A pedal robot stands on the car's floor in front of the driver's seat, and this part ties each of its two side brackets to a front seat-rail bolt. The bracket's foot is 16 mm wide and rests on the part; measured from the foot's rear edge, it has M6 threads 28 and 48 mm ahead, and the M10 seat bolt stands 17 mm behind. The bolt is only loosened, so the part must slip round it from the front, lie flat on the floor and pass under the bolt's clamping face. Pedal reaction pushes the robot backward and bends the part at the foot's rear edge with up to 145 N m. Eighty are needed a year.

The bending moment decides the material. A strip 22 mm wide and 8 mm thick has a modulus of 22 × 8² / 6 = 235 mm³, so 145 N m gives about 620 MPa. I use 450 HB wear plate, which yields at about 1,200 MPa, laser-cut and blackened.

The 11 mm slot is open at the rear, so the fork slides in round the loosened bolt. Pedal reaction then pushes the slot's root onto the bolt. The root lies 12 mm behind the foot, so the full width carries the moment at the foot's edge. A bolt further back would leave the load to two 5.5 mm prongs at twice the stress, past yield.

Both M6 screws are countersunk from below to keep the underside flat. They sit at least 28 mm ahead of the bend, where their holes do not weaken it.

CAD program (FreeCAD, mm):

```python
"""Seat fork. Y runs rearward, with the rear edge of the bracket's foot at Y = 88; the underside, on the car's floor, is Z = 0."""

import FreeCAD as App
import Part
from FreeCAD import Vector

CLEARANCE = {3: 3.4, 4: 4.5, 5: 5.5, 6: 6.6}
COUNTERSINK = 2.24  # ISO 10642 head, in thread diameters
FORK_T = 8
FORK_W, FORK_FRONT, FORK_BACK, FORK_R = 22, 29, 154, 3
FORK_SLOT_W, FORK_SLOT_FROM = 11, 100  # ISO 273 for the M10 bolt of a seat rail; the pedals' reaction pushes the slot's root onto it
FORK_SCREWS = (40, 60)


def countersunk_hole(x, y, size, through):
    """A cutter for a screw hole with its head at the underside."""
    head, hole = COUNTERSINK * size, CLEARANCE[size]
    depth = (head - hole) / 2
    cone = Part.makeCone(head / 2, hole / 2, depth, Vector(x, y, 0))
    shank = Part.makeCylinder(hole / 2, through - depth, Vector(x, y, depth))
    return cone.fuse(shank)


def upright_edges(shape, y):
    """The vertical edges of the fork at y."""
    return [
        e for e in shape.Edges
        if abs(e.CenterOfMass.y - y) < 0.01 and abs(e.CenterOfMass.z - FORK_T / 2) < 0.01
    ]


fork = Part.makeBox(FORK_W, FORK_BACK - FORK_FRONT, FORK_T, Vector(-FORK_W / 2, FORK_FRONT, 0))
fork = fork.makeFillet(FORK_R, upright_edges(fork, FORK_FRONT))

slot_r = FORK_SLOT_W / 2
back_left = Vector(-slot_r, FORK_BACK, 0)
root_left = Vector(-slot_r, FORK_SLOT_FROM + slot_r, 0)
root = Vector(0, FORK_SLOT_FROM, 0)
root_right = Vector(slot_r, FORK_SLOT_FROM + slot_r, 0)
back_right = Vector(slot_r, FORK_BACK, 0)
outline = Part.Wire([
    Part.LineSegment(back_left, root_left).toShape(),
    Part.Arc(root_left, root, root_right).toShape(),
    Part.LineSegment(root_right, back_right).toShape(),
    Part.LineSegment(back_right, back_left).toShape(),
])
fork = fork.cut(Part.Face(outline).extrude(Vector(0, 0, FORK_T)))
fork = fork.makeFillet(1, upright_edges(fork, FORK_BACK))

for y in FORK_SCREWS:
    fork = fork.cut(countersunk_hole(0, y, 6, FORK_T))

result = fork.removeSplitter()
Part.show(result)
```
